In a laser welding head, a small scanner motor swings the first mirror by ±1° to weave the beam, and it needs a holder that sets the mirror's distance and angle and returns to its place after service. The holder stands on an 8 mm aluminium plate, taken as zero; the mirror's centre must lie 43 mm in front of it, and the scanner has a Ø17 collar 26 mm behind that centre, then a Ø15 body, reaching almost to the plate, with a flat 0.5 mm deep along one side. The scanner's torque is at most 0.02 N m, screws can come only from behind the plate, and the yearly number is 200.

Accuracy counts here and force hardly does. The holder is a 24 × 24 mm block of 6061, milled and anodised. Its length is 43 − 26 = 17 mm, so with the collar against its front face the mirror sits at the right distance without adjustment.

The rear face, the Ø15 bore and the dowel holes are cut in one set-up, which keeps the scanner square to the plate and true to its dowels. An M3 set screw passes through the 4.5 mm side wall, 6 mm behind the front face, and presses on the flat. That fixes the angle.

Two Ø3 dowels lie on one diagonal, 24 mm apart, which is as far as the block allows, so their play turns the mirror least. Two M3 threads take the other two corners, one of them moved off the diagonal by 1 mm parallel to a side. That one keeps 2.3 mm of metal to the bore and the other holes 3 mm; all keep at least 2 mm to the sides.

With both threads on the diagonal, dowels and threads would look the same after half a turn, and the holder would also fit the wrong way round, with the mirror's back to the beam. So one thread sits at x = −8.5, z = 7.5 instead of 8.5. The plate's designer is asked to move its Ø3.4 hole, with the counterbore for the screw's head, by the same 1 mm. On a reversed holder both threads then lie 1 mm off their holes, where the screws have only 0.2 mm of play and can't start.

The part in CadQuery (millimetres):

```python
"""First mount."""

import cadquery as cq

LEAD_IN = 0.5
POINT = 0.3  # a drill's cone, in diameters
THREAD = {3: 0.5}


def turned(profile):
    """Revolves a profile of (radius, height) about the Y axis."""
    return cq.Workplane("XY").polyline(profile).close().revolve(360, (0, 0, 0), (0, 1, 0))


def tapped(d, depth):
    r, pitch = d / 2, THREAD[d]
    core, floor = r - pitch / 2, depth + 2 * pitch
    return turned([(0, 0), (r, 0), (r, -depth), (core, -depth), (core, -floor), (0, -floor - 2 * core * POINT)])


def reamed(d, depth):
    return turned([(0, 0), (d / 2, 0), (d / 2, -depth), (0, -depth - d * POINT)])


ADAPTER_Y = -47
ADAPTER_T = 10
BACK_T = 8
BACK_Y = ADAPTER_Y - ADAPTER_T
HEAD_BACK = BACK_Y - BACK_T
BEAM_Y = -108
SCANNER_D = 15
SCANNER_COLLAR = 26
FIRST_MOUNT = (24, HEAD_BACK - BEAM_Y - SCANNER_COLLAR, 24)
FIRST_CORNER = 3
FIRST_BOLTS = ((-8.5, 7.5), (8.5, -8.5))  # one thread is moved 1 along z, off the diagonal, so the mount can't be screwed on reversed
BOLT_D, BOLT_LENGTH, BOLT_GRIP = 3, 10, 4  # grip is what lies between the head and the thread
FIRST_PINS = ((-8.5, -8.5), (8.5, 8.5))
PIN_D, PIN_LENGTH = 3, 8  # pressed by half their length into the mount
FIRST_SET = (0, -11)
SET_D = 3

# y = 0 on the back plate
width, length, height = FIRST_MOUNT
mount = cq.Workplane("XZ").rect(width, height).extrude(length).edges("|Y").fillet(FIRST_CORNER)

# the scanner's seat, with a lead-in
r, depth = SCANNER_D / 2, length + 0.2
mount = mount.cut(turned([(0, 0), (r + LEAD_IN, 0), (r, -LEAD_IN), (r, -depth), (0, -depth)]))

thread = tapped(BOLT_D, BOLT_LENGTH - BOLT_GRIP + 1.5 * THREAD[BOLT_D] + 0.5)
for x, z in FIRST_BOLTS:
    mount = mount.cut(thread.translate((x, 0, z)))

dowel = reamed(PIN_D, PIN_LENGTH / 2 + 0.5)
for x, z in FIRST_PINS:
    mount = mount.cut(dowel.translate((x, 0, z)))

# the set screw's thread, from below into the seat
mount = mount.cut(
    cq.Workplane("XY", origin=(*FIRST_SET, -height / 2))
    .circle(SET_D / 2)
    .extrude((height - SCANNER_D) / 2 + 1)
)

result = mount
```
